Inside a robot's forearm, loose cables lie beside a fast-turning shaft and must never touch it. Distances are along the shaft from the floor of a fixed socket.

- The shaft is 28 mm across and turns at up to 4,400 rpm.
- The socket is round the shaft, 36.3 mm in bore and 22 mm deep. It is of nylon and open toward the part.
- Cables enter the forearm from the side, the farthest at 242 mm.
- The far end can't be supported. A cable may press on it with 10 N.
- The place is closed and dry.
- 400 a year are needed.

What is needed is a plain tube, so it is sawn from stock PVC pipe, 36 mm outside with a 2 mm wall. It needs no machining, and it is an insulator beside live cables.

The outside fits the 36.3 mm socket with a gap for epoxy. The 32 mm bore leaves 2 mm all round the shaft, but only if the tube is glued in line. Left to lean in the socket, its far end would sit 0.15 + 250 × 0.3 / 22 = 3.6 mm off centre and rub on the shaft. So hold the shaft true at both ends, and keep three strips 1.8 mm thick between it and the tube's far end until the epoxy has set. Then pull them out.

At 272 mm long it covers the last cable entry by 30 mm. That leaves 250 mm free beyond the socket. A cable pressing on the end with 10 N bends it by 10 × 250³ / (3 × 3,000 × 31,000) = 0.56 mm. Evenly spaced, the strips let it sit up to 0.2 / cos 60° = 0.4 mm off centre, toward the space between two of them, so 2 − 0.4 − 0.56 = 1.0 mm is left and it stays clear of the shaft.

The part in FreeCAD (millimetres):

```python
"""Shaft guard."""

import FreeCAD as App
import Part
from FreeCAD import Vector

GUARD_WALL = 2
GUARD_TUBE = 36
GUARD_LENGTH = 272
bore = GUARD_TUBE - 2 * GUARD_WALL
d = GUARD_TUBE
length = GUARD_LENGTH

result = Part.makeCylinder(d / 2, length).cut(Part.makeCylinder(bore / 2, length))
Part.show(result)
```
